A toy robot's two legs must always swing opposite ways and come back to the middle. The part that links them sits in the pelvis and turns about an upright axis, which is the datum: x sideways, y back, z up; mm.

Each hip has a rounded knob, 7 across, at x = ±15.5, y = 0. It moves 1.9 forwards or back at full swing, and slides a little outwards and down as it goes. The pelvis offers a 4.1 bearing hole above and one below, in ribs from z = ±2.2 to ±3.6. Two coil springs, 6 outside and 4.2 inside, stand behind at x = ±10. Their fixed ends are at y = 21.4 and they should be 14.3 long at rest. They push with 15 N each at rest, and with 25 and 6 N at full swing. The pelvis walls are at x = ±17.9 and y = −9.4. If the body is blocked while both feet pull, each knob pushes with up to 28 N. It rocks once or twice a second; 100,000 a year.

A flat lever with a fork at each end does the job: when one knob goes forwards, the other must go back. Acetal slides well on the knobs and in the bearing holes, and injection moulding makes pivots, forks and spring pegs in one piece.

It is 3.6 mm thick, which leaves 0.4 mm of play to each bearing rib. The 4 mm stubs reach z = ±3.7. The forks are open outwards, so a knob can slide as it swings; their slots are 7.2 mm wide for 0.1 mm a side.

The springs fix the rear face: 21.4 − 14.3 = 7.1 mm. The front matches it, so each prong is 3.5 mm deep. A knob's worst push, 28 N, acts 3 mm from the prong's root and gives about 11 MPa, which acetal bears.

Small pegs on the rear face hold the springs. Windows between hub and forks, and a bore through the stubs, keep the walls even.

The part in OpenSCAD (millimetres):

```openscad
// Rocker. Lies flat: z is up, y back. A fork at each end takes a hip's knob.

$fn = 96;

DRAFT = 1;
RIB_DRAFT = 0.75;
PLAY = 0.1;  // a side, where a piece is trapped
ROCKER_T = 3.6;
ROCKER_ARM = 15.5;
ROCKER_PIN = 4;
ROCKER_SPRING_X = 10;
KNOB = 7;
ROCKER_HALF = 7.1;

slot = KNOB / 2 + PLAY;
end = ROCKER_ARM + 1.3;
root = ROCKER_ARM - 3;
eps = 1;

function lean(length, draft) = abs(length) * tan(draft);

module oblong(x0, x1, y0, y1, r) {
    offset(r = r) offset(delta = -r)
        translate([x0, y0]) square([x1 - x0, y1 - y0]);
}

// A rounded window cutter. It widens on the way up by its draft.
module window(x0, x1, y0, y1, z0, z1, r) {
    hull()
        for (x = [x0 + r, x1 - r], y = [y0 + r, y1 - r])
            translate([x, y, z0])
                cylinder(h = z1 - z0, r1 = r, r2 = r + lean(z1 - z0, DRAFT));
}

module fork() {
    difference() {
        square([2 * end, 2 * ROCKER_HALF], center = true);
        for (s = [0, 1])
            mirror([s, 0]) oblong(root, end + eps, -slot, slot, 0.6);
    }
}

difference() {
    union() {
        difference() {
            linear_extrude(ROCKER_T, center = true) {
                fork();
                // spring seats
                for (x = [-ROCKER_SPRING_X, ROCKER_SPRING_X])
                    oblong(x - 0.8, x + 0.8, ROCKER_HALF - 1, ROCKER_HALF + 3, 0.7);
            }
            for (s = [0, 1])
                mirror([s, 0, 0])
                    window(3.5, 9.5, -slot, slot, -ROCKER_T, ROCKER_T, 1.5);
        }
        cylinder(h = ROCKER_T + 2 * 1.9, d = ROCKER_PIN, center = true);
    }
    translate([0, 0, -5])
        cylinder(h = 10, r1 = 1.4 / 2, r2 = 1.4 / 2 + lean(10, RIB_DRAFT));
}
```
